Across the nose of a slope mower runs a curved sheet guard, and this part carries it between the two front posts. Measured from the centre of the guard's curve, the guard has an inside radius of 398 mm and is held by five M6 screws, one straight ahead and the others at 9.5 and 19 degrees to each side; the posts' inner flanks stand at 243 mm left and right and, at this height, span 245 to 277 mm ahead of the centre. The engine behind rides on the deck, which swings forward as it sinks; at the lowest cut the engine comes forward to 360 mm straight ahead, and the corner of its air cleaner, 26 degrees to the left, reaches 381 mm from the centre. Bumpers take the real obstacles, so the load is brush, clippings and vibration, in all weathers, on 300 machines a year.

The guard needs a backing that follows its curve and ends flat on the posts. A single strip does both: 4 mm S235, 24 mm high, laser-cut, with its ends folded and its middle rolled.

The outer face is rolled to 398 mm, so the guard lies on it without being forced. The inner face, at 394 mm, stays 34 mm ahead of the engine in the middle, but only 13 mm from the air cleaner's corner, the narrowest place, with the deck at its lowest. About 37 degrees to each side the strip turns back through a bend of 6 mm inside radius. The two legs are then 486 mm apart over their outer faces and lie on the posts' inner flanks, reaching back to 250 mm ahead of the centre, where they are welded.

The five 6.6 mm holes are drilled after rolling, so that they point square to the curve. With 24 mm of height, 8.7 mm of steel remains above and below each. Long edges are broken by 0.3 mm, and powder coat follows welding.

The part in build123d (millimetres):

```python
"""Guard rail."""

from math import asin, cos, degrees, radians, sin
from build123d import *

SIDES = (1, -1)  # left, right
CLEARANCE = {3: 3.4, 4: 4.5, 5: 5.5, 6: 6.6, 8: 9, 10: 11, 12: 13}  # holes for screws
EDGE_BREAK = 0.3  # brushed by hand on the open cut edges of long sheet pieces
BEAM_X = 258
SQUARE = 30
GUARD_R = 398
GUARD_Y = 60
GUARD_SCREWS = [9.5 * k for k in range(-2, 3)]
RAIL_T, RAIL_HIGH, RAIL_END, RAIL_BEND = 4, 24, -190, 6  # guard rail


def polar(r, angle, centre=(0, 0)):
    return centre[0] + r * cos(radians(angle)), centre[1] + r * sin(radians(angle))


def brushed(blank, t, free=lambda edge: True):
    """A piece of sheet t thick with both edges of its outline broken; free picks those that lie in no weld seam."""
    with BuildPart() as part:
        add(blank)
        skins = part.faces().filter_by(lambda face: 2 * face.area > t * sum(edge.length for edge in face.edges()))
        cuts = [edge for face in part.faces() - skins for edge in face.edges()]
        chamfer([edge for face in skins for edge in face.outer_wire().edges() if edge in cuts and free(edge)], EDGE_BREAK)
    return part.part


def radial(angle, r, z, y=0):
    """A plane that faces outward at this angle from straight ahead."""
    way = (sin(radians(angle)), -cos(radians(angle)), 0)
    return Plane((r * way[0], y + r * way[1], z), x_dir=(-way[1], way[0], 0), z_dir=way)


def rail_corner():
    """Angle from straight ahead at which the guard rail turns back along the post, and the middle of that bend."""
    x = BEAM_X - SQUARE / 2 - RAIL_T - RAIL_BEND
    angle = degrees(asin(x / (GUARD_R - RAIL_T - RAIL_BEND)))
    return angle, polar(GUARD_R - RAIL_T - RAIL_BEND, angle - 90)


angle, (x, y) = rail_corner()
r = RAIL_BEND + RAIL_T / 2
with BuildPart() as part:
    with BuildSketch():
        with BuildLine():
            CenterArc((0, 0), GUARD_R - RAIL_T / 2, -90 - angle, 2 * angle)
            CenterArc((x, y), r, angle - 90, 90 - angle)
            CenterArc((-x, y), r, 180, 90 - angle)
            for s in SIDES:
                Line((s * (x + r), y), (s * (x + r), RAIL_END - GUARD_Y))
        trace(line_width=RAIL_T)
    extrude(amount=RAIL_HIGH / 2, both=True)
    with Locations(*[radial(a, GUARD_R, 0) for a in GUARD_SCREWS]):
        Cylinder(CLEARANCE[6] / 2, 3 * RAIL_T, mode=Mode.SUBTRACT)

result = brushed(part.part, RAIL_T)
```
